A robot's forearm rolls on a reducer in the elbow. This part joins the reducer's output to the forearm tube. Datum: the output's face, with forward positive.

- Output: Ø74, eight M5 threads on Ø58. The fixed case round it is Ø86 and ends at −4. The elbow's front face is at −10.
- Tube: flange Ø116 with its face at +18, a Ø88 locating bore 5 mm deep, eight M5 screws on Ø106, and a Ø5 pin at the bottom of that circle.
- A plastic lead tube, Ø20, is pressed into the middle.
- A 6 mm gauge key in the elbow's rim, at the top and from radius 61 mm outward, must mark zero.
- Load: 305 N m of bending and 98 N m of torque, both peaks.
- Stay inside Ø132. 300 needed each year.

Two bolt circles, Ø58 and Ø106, have to be joined within 18 mm, so the hub is a thick ring with a 10 mm web. The web sits on the output, centred by a Ø74 bore 3 mm deep. Behind that the bore opens to Ø90 and clears the fixed case by 2 mm all round and by 1 mm endways. The rear face stops 2 mm short of the elbow.

In front, a Ø88 spigot, 4 mm long, centres the tube, and a pin sets its angle. The inner screws carry at most 4 × 305 / (8 × 0.058) = 2.6 kN each, and the outer ones 1.4 kN. The outer threads are 15 mm deep, three diameters, because they are in aluminium.

Every locating face is round about one axis, so the hub is turned from 6061-T6, then drilled. The outside is Ø128, which leaves a rim for the 6 mm zero notch. The Ø20 bore in the web grips the lead tube.

The model, in FreeCAD:

```python
"""Forearm hub. x points forward and z up; the output's face, the brief's datum, lies at x = 150."""

import math
import FreeCAD as App
import Part
from FreeCAD import Vector

LEAD = 0.5  # lead-in chamfer
FIT = 0.03  # a spigot's clearance in its bore
DOWEL_TIGHT = 0.02
PITCH = {3: 0.5, 4: 0.7, 5: 0.8, 6: 1, 8: 1.25, 10: 1.5, 12: 1.75}
CLEAR = {3: 3.4, 4: 4.5, 5: 5.5, 6: 6.6, 8: 9, 10: 11, 12: 13.5}
ZERO_KEY = 6
ZERO_L = 7
LINER_BEARING = (20, 27, 4)
J4_UNIT_BODY = 86
J4_OUT_D = 74
J4_OUT_L = 22
J4_OUT_PCD = 58
TUBE_DOWEL = (5, 16)
J4_SEAT = 128
HUB_D = 128
HUB_X = (142, 168, 180)
HUB_FLOOR = 160
HUB_SPIGOT, HUB_SPIGOT_L, HUB_PCD, HUB_SCREWS = 88, 4, 106, 8  # the tube's outer flange on the hub
POINT = 0.3  # a twist drill's point, in diameters
X = Vector(1, 0, 0)


def ring(level, d, count):
    """Points evenly spaced on a circle, half a step off its first axis."""
    angles = [math.radians(180 / count + 360 * k / count) for k in range(count)]
    return [Vector(level, d / 2 * math.cos(a), d / 2 * math.sin(a)) for a in angles]


def turned(profile):
    """Revolves a closed profile of (radius, level) about the x axis."""
    points = [Vector(level, r, 0) for r, level in profile]
    face = Part.Face(Part.makePolygon(points + points[:1]))
    return face.revolve(Vector(0, 0, 0), X, 360)


def tapped(size, depth):
    """A blind tapped hole's cutter, from its mouth at the origin down along -x."""
    r, core = size / 2, (size - PITCH[size]) / 2
    drilled = depth + 2.5 * PITCH[size]
    return turned([(0, 0), (r, 0), (r, -depth), (core, -depth), (core, -drilled), (0, -drilled - POINT * 2 * core)])


J4_OUT_X = J4_SEAT + J4_OUT_L
HUB_END = HUB_X[1] + HUB_SPIGOT_L

rim = HUB_D / 2
spigot = (HUB_SPIGOT - FIT) / 2
body = (J4_UNIT_BODY + 4) / 2
output = J4_OUT_D / 2
bearing = LINER_BEARING[0] / 2
bore = (HUB_SPIGOT - 8) / 2

outside = [
    (rim - LEAD, HUB_X[0]),
    (rim, HUB_X[0] + LEAD),
    (rim, HUB_X[1] - LEAD),
    (rim - LEAD, HUB_X[1]),
    (spigot, HUB_X[1]),
    (spigot, HUB_END - LEAD),
    (spigot - LEAD, HUB_END),
]
inside = [
    (body + LEAD, HUB_X[0]),
    (body, HUB_X[0] + LEAD),
    (body, J4_OUT_X - 3),
    (output + LEAD, J4_OUT_X - 3),
    (output, J4_OUT_X - 3 + LEAD),
    (output, J4_OUT_X),
    (bearing + LEAD, J4_OUT_X),
    (bearing, J4_OUT_X + LEAD),
    (bearing, HUB_FLOOR - LEAD),
    (bearing + LEAD, HUB_FLOOR),
    (bore, HUB_FLOOR),
    (bore, HUB_END - LEAD),
    (bore + LEAD, HUB_END),
]
hub = turned(outside + inside[::-1])

# A notch in the rim of the rear face
zero_notch = Part.makeCylinder(ZERO_KEY / 2, ZERO_L, Vector(HUB_X[0], 0, HUB_D / 2 - 3 + ZERO_KEY / 2), X)

hub_holes = [
    Part.makeCylinder(CLEAR[5] / 2, HUB_FLOOR - J4_OUT_X, p, X)
    for p in ring(J4_OUT_X, J4_OUT_PCD, 8)
]
thread = tapped(5, 15)
hub_threads = [thread.translated(p) for p in ring(HUB_X[1], HUB_PCD, HUB_SCREWS)]
hub_dowel_hole = Part.makeCylinder(
    (TUBE_DOWEL[0] - DOWEL_TIGHT) / 2, HUB_X[1] - HUB_X[0], Vector(HUB_X[0], 0, -HUB_PCD / 2), X
)

result = hub.cut([zero_notch, *hub_holes, *hub_threads, hub_dowel_hole])
Part.show(result)
```
